- Bearing pad between a robot's hook and the ladder rung that it hangs from.
- Datum: centre of the rung, a painted tube 45 mm in diameter. Angles are from level on the wall side, upward.
- The pad lies on the flat outer face of a 5 mm hook plate, whose throat has a 26 mm radius. The plate's lip ends at 20°, where its outer edge has a 38 mm radius.
- The plate has M4 threads at 42° and 114°, 31.5 mm from the centre.
- The pad must carry the load alone; the plate may not touch the rung.
- 105 N, pushing up and toward the wall at 45°, while the hook slides up to 80 mm along the rung. Dry, indoors.
- 32 a year, eight to a robot.

Acetal slides dry on paint without scoring it, and at this number it is simply milled from 10 mm sheet.

The pad is a ring segment. Its inner radius is 22.55 mm, 0.05 mm over the bare tube's. Paint and the tube's tolerance can use that up, so a new pad touches along a line or at its ends, and beds in as it wears. It stands 3.45 mm inside the plate's throat, which is the wear it can lose before metal touches paint. The outer radius is 37 mm, just inside the lip's edge.

It covers 116°, from the lip's end at 20° round to 136°, with the 45° load well inside. The load lies 25° from the lip's end, but the pad's rounded corner takes 4.7° of that, so only the 40.6° evenly about the load count. Seen along the load, that bearing area is 10 × 15.7 mm, so 105 N gives about 0.67 MPa once the pad has bedded in, which is still little for acetal.

Two 4.5 mm holes sit 36° either side of the middle. That makes the pad symmetrical, and it fits either side of the hook. Corners are rounded to 2 mm so that the ends don't scrape.

CAD program (CadQuery, mm):

```python
"""Saddle: the bearing pad. The origin lies on the rung's axis, and z runs along the rung from one flat face. The pad's middle is drawn on +x; on the hook it stands at 78 degrees."""

import math
import cadquery as cq


def sin(angle):
    return math.sin(math.radians(angle))


def cos(angle):
    return math.cos(math.radians(angle))


def polar(r, angle, centre=(0, 0)):
    return (centre[0] + r * cos(angle), centre[1] + r * sin(angle))


CLEAR = {3: 3.4, 4: 4.5, 5: 5.5, 6: 6.6, 8: 9}  # clearance holes
SADDLE_IN, SADDLE_OUT, SADDLE_T, SADDLE_ARC = 22.55, 37, 10, 116
SADDLE_BOLT_R = 31.5
SADDLE_BOLT_ARC = 36


def saddle_outline():
    half = SADDLE_ARC / 2
    return (
        cq.Workplane("XY")
        .moveTo(*polar(SADDLE_IN, half))
        .threePointArc((SADDLE_IN, 0), polar(SADDLE_IN, -half))
        .lineTo(*polar(SADDLE_OUT, -half))
        .threePointArc((SADDLE_OUT, 0), polar(SADDLE_OUT, half))
        .close()
    )


SADDLE_HOLES = [polar(SADDLE_BOLT_R, way * SADDLE_BOLT_ARC) for way in (1, -1)]


def make_saddle():
    return (
        saddle_outline()
        .extrude(SADDLE_T)
        .edges("|Z")
        .fillet(2)
        .faces(">Z")
        .workplane(origin=(0, 0, SADDLE_T))
        .pushPoints(SADDLE_HOLES)
        .hole(CLEAR[4])
    )


result = make_saddle()
```
